A chain drives each wheel of a small vehicle. Its sheet cover slides on from the motor's end, behind the wheel, so its far end has to be open. This part closes that opening round the wheel's sprocket.

Datum: the wheel's axis on the frame's side wall; x away from the motor, distances outward from the wall.
- The chain runs round the axis at up to 33 mm radius, between 8.8 and 21.4 mm from the wall.
- Sprocket screw heads sweep out to 23.5 mm radius and come within 8.4 mm of the wall.
- The sheet cover ends at x = 12.5, level with the axis. It slopes 0.75° with the chain, so its upper corner reaches x = 13.05 and its lower one 11.9. Its outer face is 25.2 mm from the wall.
- The wall has M4 threads at (20, ±20), and ends at x = 26.
- A fixed axle, Ø25, stands out of the wall on the axis.
- The wheel's flange begins at 32 mm.
- Stay within 47 mm of the axis, for ground clearance.

It meets chain oil, dust and the odd knock. 600 a year.

The chain passes round the axis, so the guard is part of a round cup, open toward the wheel. With an inside radius of 41 mm it stays 8 mm from the chain. The 3 mm wall brings it to 44 mm, within the room for ground clearance.

It stands 25.2 mm high, so its rim is level with the cover's face and 6.8 mm short of the turning flange. It is cut off straight at x = 13.5, 1 mm clear of the axle. The sloping cover comes within 0.45 mm of it at the upper corner, and 1.6 mm at the lower one. The play in the screw holes, 0.25 mm for each part, could close the upper gap, so push the guard away from the motor as you tighten its screws. Then the cover slides home without touching it.

A 2 mm floor lies against the frame as far as x = 26, and the cup's wall stiffens the 18 mm that overhang. The floor has two Ø4.5 holes for M4 screws. With the floor so thin, their heads end about 5 mm from the wall, below the chain.

Only knocks load it, and nylon PA12 takes those and chain oil. At 600 a year I print it in powder: no mould to pay for, and no draft on the walls.

The part in OpenSCAD (millimetres):

```openscad
// Cover end.

$fn = 192;

T_COVER = 1.21;
CLEAR = 4.5;  // ISO 273 clearance hole, M4
LEAD = 0.5;  // lead-in chamfer
COVER_END = 12.5;
POST_L = 24;
// closes the cover behind the wheel's sprocket
GUARD_R = 44;
GUARD_WALL = 3;
GUARD_FLOOR = 2;
GUARD_SCREWS = [[20, 20], [20, -20]];

eps = 0.01;
guard_h = POST_L + T_COVER;


// The whole turned cup, before it is cut off at the cover's end.
module cup() {
    rotate_extrude()
        polygon([
            [0, 0],
            [GUARD_R - LEAD, 0],
            [GUARD_R, LEAD],
            [GUARD_R, guard_h - LEAD],
            [GUARD_R - LEAD, guard_h],
            [GUARD_R - GUARD_WALL, guard_h],
            [GUARD_R - GUARD_WALL, GUARD_FLOOR],
            [0, GUARD_FLOOR]
        ]);
}


module guard() {
    difference() {
        intersection() {
            cup();
            translate([COVER_END + 1, -GUARD_R - 1, -1])
                cube([GUARD_R, 2 * GUARD_R + 2, guard_h + 2]);
        }
        for (p = GUARD_SCREWS)
            translate([p[0], p[1], -eps])
                cylinder(d = CLEAR, h = GUARD_FLOOR + 2 * eps);
    }
}

guard();
```
